Two sprung pawls hold the handle of a mains isolator at on or off. Each slides straight toward the turning axis and rides over a cam arm at every operation.

Interfaces, in mm from that axis along the pawl's path:
- Cam arm: glass-filled polyamide, 4 thick, with an end of 3.5 radius that reaches 8. At rest its centre lies 3.18 along and 3.18 to the side.
- Guide: 7.8 wide, from 8.2 to the housing's wall at 18.5.
- Slot through that wall, 18.5 to 20: 3.9 wide. Free room for 2.6 more behind it.
- Spring: 7 outside, 5 inside, 8.85 long at rest between pawl and wall; 27 N then, 62 N at full lift.
- Across the path, measured from the cam arm's mid-plane, there is 3.8 of room on the inner side. On the outer side there is 2.2 over the nose at rest, and 3.7 over the spring.

The pawl must not jam or need service. It is greased once. Annual quantity: 20,000.

Sliding under 62 N against glass-filled polyamide asks for a slippery, hard-wearing plastic, so the pawl is moulded in acetal.

The nose has a 2 mm radius between flanks at 90°. It touches the arm's end at 35° to the path when at rest, and must lift 2.33 to let the arm pass.

The body is 7.4 wide, with 0.2 of play on each side of the guide. Its back, at 9.6, seats the spring. Toward the inner side it is 3.6 deep, just clear of the neighbour.

A short body alone could tilt, so a 3.5 stem runs through the spring into the wall's slot. At rest it already reaches 1 into the wall; at full lift it stands 1.8 out behind. The stem also keeps the spring in place. The mould parts along the stem, and the gate lies at its end, away from the nose.

The part in OpenSCAD (millimetres):

```openscad
// Detent pawl. Its greased nose presses on the cam arm and so holds the handle; its stem carries the spring and runs in the housing's wall.

$fn = 96;

DRAFT = 0.5;
PLAY = 0.2;
STAGE = [54, 40];
STAGE_WALL = 1.5;
DETENT_DEPTH = 12.5;
DETENT_CEILING = 6.5;
STAR_T = 4;
STAR_HUMP = 8;  // the cam arm's reach; it meets the nose at 35 degrees at most
STAR_HUMP_R = 3.5;
PAWL = 7.4;
PAWL_NOSE = 2;
PAWL_ANGLE = 90;
PAWL_SEAT = 9.6;
PAWL_STEM = 3.5;
STAR_Z = -DETENT_CEILING - PLAY - STAR_T / 2;

STAGE_INSIDE = [for (size = STAGE) size / 2 - STAGE_WALL];
HUMP_OFFSET = (STAR_HUMP - STAR_HUMP_R) / sqrt(2);
NOSE_Y = HUMP_OFFSET + sqrt(pow(STAR_HUMP_R + PAWL_NOSE, 2) - pow(HUMP_OFFSET, 2));

SHOULDER_R = 0.5;
SEAT_R = 0.2;
STEM_CHAMFER = 0.2;

lean = PAWL_ANGLE / 2;
apex = NOSE_Y - PAWL_NOSE / sin(lean);
shoulder_y = apex + PAWL / 2 / tan(lean) + SHOULDER_R * tan((90 - lean) / 2);

// A rounded corner that narrows by the draft from z = 0 to the end level.
module drafted(radius, end) {
    height = abs(end);
    mirror([0, 0, end < 0 ? 1 : 0])
        cylinder(h = height, r1 = radius, r2 = radius - height * tan(DRAFT));
}

// Only the front half of the nose's round, as its back would bulge through the seat.
module nose(end) {
    intersection() {
        drafted(PAWL_NOSE, end);
        translate([-PAWL / 2, -PAWL, -PAWL])
            cube([PAWL, PAWL, 2 * PAWL]);
    }
}

module wedge() {
    hull()
        for (end = [STAR_T / 2, PLAY - DETENT_DEPTH - STAR_Z]) {
            translate([0, NOSE_Y, 0])
                nose(end);
            for (side = [-1, 1]) {
                translate([side * (PAWL / 2 - SHOULDER_R), shoulder_y, 0])
                    drafted(SHOULDER_R, end);
                translate([side * (PAWL / 2 - SEAT_R), PAWL_SEAT - SEAT_R, 0])
                    drafted(SEAT_R, end);
            }
        }
}

// The stem starts 1 mm inside the wedge.
module stem() {
    r = PAWL_STEM / 2;
    length = STAGE_INSIDE[1] + 2 - PAWL_SEAT;
    translate([0, PAWL_SEAT - 1, 0])
        rotate([-90, 0, 0])
            rotate_extrude()
                polygon([
                    [0, 0],
                    [r, 0],
                    [r, length - STEM_CHAMFER],
                    [r - STEM_CHAMFER, length],
                    [0, length]
                ]);
}

union() {
    wedge();
    stem();
}
```
